Design the upright of a push spreader's T-shaped handle. Distances run down its axis from the handlebar's axis; in use it leans 54 degrees from the ground.

At the top it is welded to the middle of the handlebar, a 22 mm round tube lying square across it. A control plate is bolted against its left side, 12.5 mm from the axis, with M6 bolts at 67 and 121 mm. At the bottom it slides into a channel 25.6 mm wide, held by M6 bolts at 526 and 646 mm. All bolts lie parallel to the handlebar. The foot may go no further than 670 mm, and a plug for a 22 mm bore closes it.

A user leans on the grips with 150 N straight down, at worst 426 mm behind the upper channel bolt, when the machine is parked and leans back. The handle is used outdoors, and we need 20,000 a year.

Leaning gives 150 N × 426 mm = 64 Nm at the upper channel bolt. Tube of 25 × 1.5 mm fits the channel, the plate and the plug, and has a section modulus of 614 mm³. The stress is 104 MPa, well within S235.

The bolt holes cross the tube from side to side, where bending in the fore-and-aft plane is least felt, so they cost little strength. They are 6.6 mm, which leaves room for the coating.

The top is notched to the handlebar's 11 mm radius. Its ears reach to 4 mm short of the bar's axis, so the tube wraps more than a third of the bar and gives a long, close weld. The foot is cut square at 666 mm, 20 mm past the last bolt.

The tube is sawn, then notched and drilled in one jig, which keeps the holes parallel to the notch. It is powder coated after welding.

The model, in OpenSCAD:

```openscad
// Stem.

$fn = 96;
eps = 0.1;

M6_HOLE = 6.6;
TUBE = 25;
BAR = 22;
TUBE_WALL = 1.5;
STEM_L = 666;
STEM_EAR = 4;
GAUGE_BOLTS = [67, 121]; // down the stem
STEM_BOLTS = [526, 646];

module stem() {
    difference() {
        translate([-STEM_L, 0, 0])
            rotate([0, 90, 0])
                cylinder(d = TUBE, h = STEM_L - STEM_EAR);

        translate([-STEM_L - eps, 0, 0])
            rotate([0, 90, 0])
                cylinder(d = TUBE - 2 * TUBE_WALL, h = STEM_L - STEM_EAR + 2 * eps);

        cylinder(d = BAR, h = 2 * TUBE, center = true);

        for (down = concat(GAUGE_BOLTS, STEM_BOLTS))
            translate([-down, 0, 0])
                cylinder(d = M6_HOLE, h = 2 * TUBE, center = true);
    }
}

stem();
```
